- Closes the top of a water distribution cabinet against dust and hands. Nobody stands on it.
- Datum: cabinet centre at its top face; x to the right, y to the rear.
- Opening to fill: 906 mm in x, 694 mm in y, flush with the top.
- Threads for M6 screws in the side walls at x ±453, y ±331, 15 mm below the top; screws go in from inside.
- In some rooms two mains come in from above at x ±366, y 238, each 105 mm over its insulation. The installer must be able to open these places with hand tools; elsewhere they stay shut.
- The same for 24 pipe places of 64 mm. At y 120 and 18.4: x −234 to 274, every 101.6. At y −83.2 and −184.8: x −274 to 234, every 101.6.
- Indoor air; 300 a year.

A plain plate would need something to screw down to, and the threads are in the side walls. The roof is therefore a shallow tray with its lips turned down: 904.5 × 692.5 mm, 25 mm deep, in 1.2 mm DC01 steel. It has 0.75 mm of play on each side for bends and powder coat. The lips stiffen the sheet and take the four 7.5 mm screw holes 15 mm below the top.

The pipe places are knockouts. Punched only half through, 0.6 mm of the 1.2 mm, they would be too hard for hand tools: the ring of 0.6 mm left all round shears at about 250 MPa, so a 64 mm disc would hold some 30 kN and a 110 mm one 52 kN, and a hammer would dent the roof first. Each disc is therefore sheared right through except at four ties 3 mm wide, then pressed back flush, so that no open slot lets in dust. The program draws this closed cut 0.1 mm wide, only to show it. A hammer and punch break the ties one by one at about 0.9 kN each. Those for the mains are 110 mm, which leaves 2.5 mm round a lagged pipe. The 24 others are 64 mm and leave 37.6 mm of sheet between neighbours in a row.

A turret punch makes the outline, holes and knockouts in one clamping, then the lips are bent. The pattern is not symmetrical left to right, so it is laid out mirrored on the inner face.

CAD program (CadQuery, mm):

```python
"""Roof, drawn upside down: its outer face lies on z = 0 and its lips rise toward +z. To fit it, turn it half round about y."""

import cadquery as cq

DEPTH = 750
HEIGHT = 1991
PANEL_T = 1.2
RELIEF = 0.5  # a corner notch runs this far past its bends
POST_X = 503
POST_W = 50
RECESS = 28
INNER_X = POST_X - POST_W
WEB_Y = 331  # the threads in the side walls
SCREW_HOLE = 7.5
TRAY_PLAY = 0.75  # on each side, for bends and coat
TRAY_X = INNER_X - TRAY_PLAY
ROOF_LIP, ROOF_SCREW_Z = 25, 1976
TIE_W, CUT_W = 3, 0.1  # four ties hold each knockout; its cut is sheared and pressed shut, and only drawn this wide
PIPE_WAY = 64
MAINS_KNOCKOUT = 110
INCH = 25.4
PITCH, BRANCHES, BRANCH_OFF = 4 * INCH, 6, 20
HEADER_Y, HEADER_TOP, HEADER_STEP, BAY_DROP = 120, 1710, 385, 80  # HEADER_Y is the rearmost row of pipe places; the other three are heights and don't shape the roof
BRANCH_X = [BRANCH_OFF + (i - (BRANCHES - 1) / 2) * PITCH for i in range(BRANCHES)]  # pipe places in the two rear rows; the two front rows are mirrored
ROWS = [(1 if i < 2 else -1, HEADER_Y - i * PITCH, HEADER_TOP - i * HEADER_STEP - i // 2 * BAY_DROP) for i in range(4)]  # side, y, z
BRANCH_AT = [(x, y, z) for side, y, z in ROWS for x in sorted(side * x for x in BRANCH_X)]
RISER_X, RISER_Y = 366, 238
RISERS = [(side, z - HEADER_STEP / 2) for side, _, z in ROWS[::2]]
PIPE_WAYS, MAINS_WAYS = [(x, y) for x, y, _ in BRANCH_AT], [(side * RISER_X, RISER_Y) for side, _ in RISERS]
BOTH = (1, -1)


def channel(plane, width, depth, t, length):
    half = width / 2
    inner, outer = t, 2 * t  # bend radii
    return (
        cq.Workplane(plane)
        .moveTo(-half, depth)
        .lineTo(-half, outer)
        .tangentArcPoint((outer, -outer))
        .lineTo(half - outer, 0)
        .tangentArcPoint((outer, outer))
        .lineTo(half, depth)
        .lineTo(half - t, depth)
        .lineTo(half - t, outer)
        .tangentArcPoint((-inner, -inner))
        .lineTo(-half + outer, t)
        .tangentArcPoint((-inner, inner))
        .lineTo(-half + t, depth)
        .close()
        .extrude(length / 2, both=True)
    )


def tray(width, height, depth, t):
    """Four flanges folded up from a face on z = 0."""
    notches = 2 * (2 * t + RELIEF)
    return channel("XZ", width, depth, t, height - notches).union(
        channel("YZ", height, depth, t, width - notches)
    )


t = PANEL_T
knockout_cuts = (
    cq.Sketch()
    .push([(-x, y) for x, y in PIPE_WAYS])  # it is fitted face up
    .circle(PIPE_WAY / 2)
    .circle(PIPE_WAY / 2 - CUT_W, mode="s")
    .rect(PIPE_WAY + TIE_W, TIE_W, mode="s")  # the ties
    .rect(TIE_W, PIPE_WAY + TIE_W, mode="s")
    .reset()
    .push(MAINS_WAYS)
    .circle(MAINS_KNOCKOUT / 2)
    .circle(MAINS_KNOCKOUT / 2 - CUT_W, mode="s")
    .rect(MAINS_KNOCKOUT + TIE_W, TIE_W, mode="s")
    .rect(TIE_W, MAINS_KNOCKOUT + TIE_W, mode="s")
    .reset()
)
screw_holes = (
    cq.Workplane("YZ")
    .pushPoints([(b * WEB_Y, HEIGHT - ROOF_SCREW_Z) for b in BOTH])
    .circle(SCREW_HOLE / 2)
    .extrude(TRAY_X + t, both=True)
)
roof = (
    tray(2 * TRAY_X, DEPTH - 2 * (RECESS + TRAY_PLAY), ROOF_LIP, t)
    .cut(cq.Workplane("XY").placeSketch(knockout_cuts).extrude(t))
    .cut(screw_holes)
)

result = roof
```
